Rods carry the side guides of a carton conveyor and let the operator set the lane's width by hand. Each is clamped by a knob in a plastic bracket with a 12.1 mm bore, 36 mm long. Its inner end butts against the guide's 20 mm rail, where an M6 screw comes through and reaches 10 mm into the rod. At the widest lane the rail's back is 74 mm from the bracket, and it must move 95 mm further in. People lean on the guides: allow 100 N downward on each rod at the rail. The hall is damp at times, and the rods slide often. We need 1,000 a year.

Length comes first: 74 mm to the bracket, 95 of travel and 36 in the clamp make 205. I saw the rod to 225, so 20 mm still stands out behind the bracket at the narrowest lane and the clamp always has its full grip.

With the guide fully in, 100 N acts at the rail's middle, 179 mm from the bracket, and bends the rod by 17.9 N m. Ø12 has a section modulus of 170 mm³, so that is 105 MPa, while even soft 303 stainless bears about 190 before it yields.

Bright-drawn bar already has the finish and size to slide in the 12.1 mm bore, so the outside is only tumbled. Stainless needs no coating, which the clamp would scrape off. The only machining is a blind M6 thread, 12 mm deep, in one end. That leaves 2 mm beyond the screw's tip, so it clamps the rail before it can bottom.

The model, in build123d:

```python
"""Guide rod."""

from build123d import *

PITCH = {3: 0.5, 4: 0.7, 5: 0.8, 6: 1, 8: 1.25, 10: 1.5, 12: 1.75, 16: 2}
ROD_D = 12
ROD_L = 225
UP = (Align.CENTER, Align.CENTER, Align.MIN)
DOWN = (Align.CENTER, Align.CENTER, Align.MAX)


def facing(origin, way, x=None):
    """A place whose z points that way."""
    return Plane(origin, x_dir=x, z_dir=way).location


def tapped(m, depth):
    """A blind thread and the tap drill's run-out, at the current locations."""
    Cylinder(m / 2, depth, align=DOWN, mode=Mode.SUBTRACT)
    Cylinder((m - PITCH[m]) / 2, depth + 2 * PITCH[m], align=DOWN, mode=Mode.SUBTRACT)


with BuildPart() as rod:
    Cylinder(ROD_D / 2, ROD_L, align=UP)
    with Locations(facing((0, 0, 0), (0, 0, -1))):
        tapped(6, 12)

result = rod.part
```
